One small ring is to do three jobs in a walking robot, sixteen to a robot and 16,000 a year.

First, pressed on a 2 mm steel shaft, it rests on the end of a bearing tube, 3 mm outside, and keeps the shaft from dropping through. Second, it is the roller in each foot: it is pressed on a 2 mm pin whose middle third has ridges 0.15 mm over size, and turns with that pin, which runs in 2.2 mm holes, between two plates 4 mm apart. The plates' edge passes 2 mm below the centre of these holes, and only the roller may touch the desk. It carries 1.3 N there. Third, on the same sort of pin, it guides thin wires between two such plates.

Take the bore's axis and the ring's middle as datum. Pupils press it on by hand tools, from either end.

At 16,000 a year a small mould pays, and one ring for three jobs means only one mould. HDPE is soft enough to be pushed over the pin's ridges without splitting, and it does not scratch a desk. It is slippery, so the feet's grip is to be tested.

The foot sets the outside. With 2 mm of plate below the holes' centre, and 0.1 mm by which the pin rises in them under load, a 5 mm diameter stands 0.4 mm proud. That is also well over the 3 mm bearing tube it rests on. The length of 3.6 mm leaves 0.4 mm between the plates, so the roller turns freely.

The bore is 1.92 mm, a 0.08 mm press on shaft and pin. Both ends have a 0.3 mm lead-in, so it does not matter which way round a pupil fits it. One degree of draft lets it leave the mould and takes 0.13 mm off the diameter at one end.

CAD program (OpenSCAD, mm):

```openscad
// Collar. Keeps a shaft from dropping through its bushing, rolls on the floor as a foot, or leads an antenna's wires.
// z = 0 is its narrower end; the ring's middle is at z = 1.8.

$fn = 96;

ROD_PRESS_BORE = 1.92;
COLLAR_D = 5;
COLLAR_LONG = 3.6;
LEAD_IN = 0.3;  // at both ends of the bore: along
LEAD_IN_SIDE = 0.15;  // and across
DRAFT = 1;

bore = ROD_PRESS_BORE / 2;

module collar() {
    rotate_extrude()
        polygon([
            [bore + LEAD_IN_SIDE, 0],
            [COLLAR_D / 2 - COLLAR_LONG * tan(DRAFT), 0],
            [COLLAR_D / 2, COLLAR_LONG],
            [bore + LEAD_IN_SIDE, COLLAR_LONG],
            [bore, COLLAR_LONG - LEAD_IN],
            [bore, LEAD_IN]
        ]);
}

collar();
```
